The upper half of a square vacuum chamber must bear 1 bar from outside at up to 300 °C, with a factor of 1.5 on yield. It meets a lower half of 305 mm clear width at the chamber's mid-height, and together they enclose a space 305 mm high. Distances along it are from the front edge: a back plate closes it at 457 mm, and stiffening rings are welded round the outside at 4, 80 and 384 mm. Four pipe fittings enter the roof 44 mm from the front edge: spigots of 10.3 mm at 120 and 80 right and 120 left of the centreline, and one of 13.7 mm at 30 right. A rubber seal clips over the front edge. Its groove is 3.1 mm wide and 4 mm deep, and its 2 mm inner hook must not stand into the clear space. Shelves slide through, and the inside is wiped with alcohol. Output is 300 a year.

Pressure on a flat wall settles the thickness. Between the two rear rings the roof is close to a 305 mm square panel; in 6 mm plate with clamped edges it sees 0.308 × 0.1 × 305² / 6² = 80 MPa. 304 stainless yields at about 130 MPa near 300 °C, so the factor is about 1.6.

The plate is laser-cut and folded into a U, 317 mm wide outside with 158.5 mm legs, which comes off the brake freely. The inside bend radius is 9 mm, one and a half thicknesses, and easy to wipe. The seams lie halfway up the side walls, where the bending stress across them is less than half that at the corners.

Each port hole is 0.4 mm larger than its spigot, for welding. At the front a rebate 2.5 mm deep and 4 mm long sinks the seal's hook below the surface. It leaves a 3.5 mm tongue, 0.4 mm thicker than the groove, so the seal grips.

CAD program (CadQuery, mm):

```python
"""Chamber top. x runs back from the tongue's root, 4 mm behind the front edge; y runs to the left, z up from the seams."""

import cadquery as cq

WELD_GAP = 0.2
BORE = 305
LENGTH = 457
WALL = 6
CORNER = 9
TONGUE = 4
REBATE = 2.5
SHELL = BORE + 2 * WALL
SMALL = 6.35
LARGE = 9.53
TUBE_D = (SMALL, SMALL, LARGE, SMALL)
SPUD_D = {SMALL: 10.3, LARGE: 13.7}
GAUGE_Y = 120
TAP_X = 40
TAP_Y = (-120, -80, -30, GAUGE_Y)


def half_block(width, radius, length):
    """Upper half of a square bar with rounded corners, from the tongue's end towards the back."""
    return (
        cq.Workplane("YZ", origin=(-TONGUE, 0, 0))
        .center(0, width / 4)
        .rect(width, width / 2)
        .extrude(length)
        .edges("|X and >Z")
        .fillet(radius)
    )


def half_shell(taps=()):
    shell = half_block(SHELL, CORNER + WALL, LENGTH).cut(half_block(BORE, CORNER, LENGTH))
    for y, d in zip(taps, TUBE_D):
        tap = (
            cq.Workplane("XY", origin=(TAP_X, y, SHELL / 2))
            .circle(SPUD_D[d] / 2 + WELD_GAP)
            .extrude(-WALL)
        )
        shell = shell.cut(tap)
    return shell


half = half_shell(TAP_Y)

result = half.cut(half_block(BORE + 2 * REBATE, CORNER + REBATE, TONGUE))
```
